Both sides of a robot's forearm are open for its wrist drive and need closing to IP40 with one and the same piece, 200 a year. From the wrist axis, X toward the elbow, each side face starts in a 38.5 mm radius, is 103 wide at X 175 and ends at X 240.5; it has M3 threads at X 36, Y ±36.5, X 130, Y ±43.5 and X 228, Y ±37, and a 2 mm foam gasket that seals at 1.3 mm. On one side a belt runs between pulleys at X 0 and X 159, up to 32 mm across and standing 14.5 mm out of the face, and round X 0 a reducer's fixed ring, 70 mm across, stands out 2 mm and its screw heads 5 mm; on the other a motor's tail and leads stand out 10 mm. Students lean and knock on it.

Two hundred pieces a year don't pay for a mould, so I have it sintered in PA12 and painted. The outline is symmetrical about the X axis, so the same shape turned over fits the other side.

The shell is 2.5 mm thick and domed, which stiffens it against knocks. A round hub over the wrist axis is 21 mm high and leaves 5 mm above the pulley. The wall round that end passes the reducer's ring and screw heads with 0.5 mm; they don't move against it. A blister over the motor end rises to 26 mm and slopes down in a ramp at the rear.

At each screw a sunk boss ends in a collar 1.3 mm long that bears on the casting. The collar sets the gasket's squeeze, as long as the screw doesn't crush it: its 14.5 mm² of PA12 yield at about 45 MPa, so at 650 N, which an M3 screw gives at about 0.4 N m. The screws therefore get 0.2 N m and thread locker. The holes are 3.6 mm, because a sintered part scatters over its 278 mm length. The screw recesses open outward through the rim, so no thin skin is left outside them; toward the inside their wall is 1.55 mm.

CAD program (build123d, mm):

```python
"""Forearm cover. The origin is on the wrist axis, X toward the elbow; Z = 0 is the shell's rim, 1.3 above the casting's face."""

import math
from build123d import *

GASKET_T = 2
GASKET_GAP = 1.3
COVER_WALL, COVER_FULLNESS, COVER_COLLAR_D = 2.5, 2.7, 5.6
COVER_BOSS_D = 9.6
COVER_BOSS_H = 5
COVER_RECESS_D = 6.5
COVER_HOLE_D = 3.6  # ISO 273 coarse for M3: it takes up the scatter of a sintered cover over its length
ELBOW_EAR = (13, 9)
FOREARM_OUTLINE = [(0, 0, 38), (175, 110, 161), (232, -33, 8), (232, 33, 8), (175, -110, 161)]
FOREARM_CROWN = [(0, 0, 12), (165, 140, 154), (208, -8, 5), (208, 8, 5), (165, -140, 154)]
FOREARM_COVER_H = 18
BLISTER, BLISTER_Z, BLISTER_H, BLISTER_CROWN, BLISTER_BLEND = [(98, 0, 26), (194, 0, 37)], 6, 20, 21, 25
FOREARM_FACET = ((239, 0, 8), (239, 30, 8), (210, 0, 26))  # the ramp that ends the blister at the rear
COVER_HUB = (23, 21, 4)  # over the wrist axis: radius, height, edge
FOREARM_SCREWS = [(x, side * y) for x, y in ((36, 36.5), (130, 43.5), (228, 37)) for side in (1, -1)]


def outline(circles, grow=0.0, z=0.0):
    """The closed line of arcs and tangents that runs anticlockwise round a chain of circles."""
    discs = [(Vector(x, y, z), r + grow) for x, y, r in circles]
    pairs = list(zip(discs, discs[1:] + discs[:1]))
    normals = [math.atan2((b - a).Y, (b - a).X) - math.acos((p - q) / (b - a).length) for (a, p), (b, q) in pairs]
    way, edges = lambda angle: Vector(math.cos(angle), math.sin(angle)), []
    for ((a, p), (b, q)), before, after in zip(pairs, normals[-1:] + normals, normals):
        sweep = (after - before) % math.tau if p > 0 else -((before - after) % math.tau)
        edges.append(Edge.make_three_point_arc(a + way(before) * p, a + way(before + sweep / 2) * p, a + way(after) * p))
        edges.append(Edge.make_line(a + way(after) * p, b + way(after) * q))
    return Wire(edges)


def grown(circles, by):
    return [(x, y, r + by) for x, y, r in circles]


def prism(circles, z0, z1, grow=0.0):
    return Solid.extrude(Face(outline(circles, grow, z0)), (0, 0, z1 - z0))


def disc(d, z0, z1, centre=(0, 0)):
    return Solid.make_cylinder(d / 2, abs(z1 - z0), Plane(origin=(*centre, min(z0, z1))))


def slab(x=(-600, 600), y=(-600, 600), z=(-600, 600)):
    return Solid.make_box(x[1] - x[0], y[1] - y[0], z[1] - z[0], Plane(origin=(x[0], y[0], z[0])))


def dome(rim, crown, height, n=COVER_FULLNESS, z=0.0):
    """A pillow that rises from one outline to a smaller one."""
    levels = [(1 - math.cos(math.radians(a)) ** (2 / n), math.sin(math.radians(a)) ** (2 / n)) for a in (0, 7, 18, 32, 47, 61, 73, 82)]
    (inward, upward), sections = levels[-1], []
    for t, h in levels:
        sections.append(outline([tuple(p + (q - p) * t / inward for p, q in zip(a, b)) for a, b in zip(rim, crown)], z=z + height * h / upward))
    return Solid.make_loft(sections)


def hollow_of(rim, crown, height, n=COVER_FULLNESS, z=0.0):
    """The room under a pillow's wall."""
    return dome(grown(rim, -COVER_WALL), grown(crown, -COVER_WALL / 4), height - COVER_WALL + 0.2, n, z - 0.2)


def holes(spots, d, top, depth, at=Location()):
    """Plain holes from the level top downward."""
    return [disc(d, top - depth, top, spot).moved(at) for spot in spots]


def notches(screws, rim, d, floor, at=Location()):
    """A slot from each screw out through the nearest place of the rim, from the level floor upward."""
    ends = [rim.distance_to_with_closest_points((x, y, 0))[1] for x, y in screws]
    return [prism([(x, y, d / 2), (end.X, end.Y, d / 2)], floor, 60).moved(at) for (x, y), end in zip(screws, ends)]


def cover(skin, room, rim, screws, ears=(), boss_h=COVER_BOSS_H, at=Location()):
    """A shell with a sunk boss at each screw. The recess is open outward, so no thin skin stands outside it. Ears are for other covers; this one has none.
    A collar under the boss bears on the casting, and so sets the gasket's squeeze."""
    plain = [spot for spot in screws if spot not in ears]
    with BuildPart() as shell:
        add(skin)
        add(room.cut(*notches(screws, rim, COVER_BOSS_D, -2, at)), mode=Mode.SUBTRACT)
        add(holes(screws, COVER_COLLAR_D, 0, GASKET_GAP, at))
        add(notches(plain, rim, COVER_RECESS_D, boss_h, at) + notches(ears, rim, COVER_RECESS_D, ELBOW_EAR[1], at), mode=Mode.SUBTRACT)
        add(holes(ears, COVER_RECESS_D, ELBOW_EAR[1], ELBOW_EAR[1] - boss_h, at) + holes(screws, COVER_HOLE_D, boss_h + 1, boss_h + 1 + GASKET_T, at), mode=Mode.SUBTRACT)
    return shell.part


def facet(points, wall=0.0):
    """All that lies outside a flat through three points of a cover."""
    a, b, c = (Vector(*point) for point in points)
    normal = (c - a).cross(b - a)
    return slab(z=(-wall, 100)).moved(Plane(origin=a, z_dir=normal * math.copysign(1, normal.Z)).location)


shape = (FOREARM_OUTLINE, FOREARM_CROWN, FOREARM_COVER_H)
blister = (BLISTER, grown(BLISTER, -BLISTER_CROWN), BLISTER_H, 2, BLISTER_Z)
radius, height, edge = COVER_HUB
with BuildPart() as skin:
    add(dome(*shape))
    add(dome(*blister))
    fillet(skin.edges(Select.NEW), BLISTER_BLEND)
    Cylinder(radius, height, align=(Align.CENTER, Align.CENTER, Align.MIN))
    fillet(skin.edges().filter_by(GeomType.CIRCLE).filter_by(lambda e: abs(e.center().Z - height) < 0.01), edge)
    add(facet(FOREARM_FACET), mode=Mode.SUBTRACT)
room = hollow_of(*shape) + hollow_of(*blister) + disc(2 * (radius - edge), 0, height - COVER_WALL)

result = cover(skin.part, room - facet(FOREARM_FACET, COVER_WALL), outline(FOREARM_OUTLINE), FOREARM_SCREWS)
```
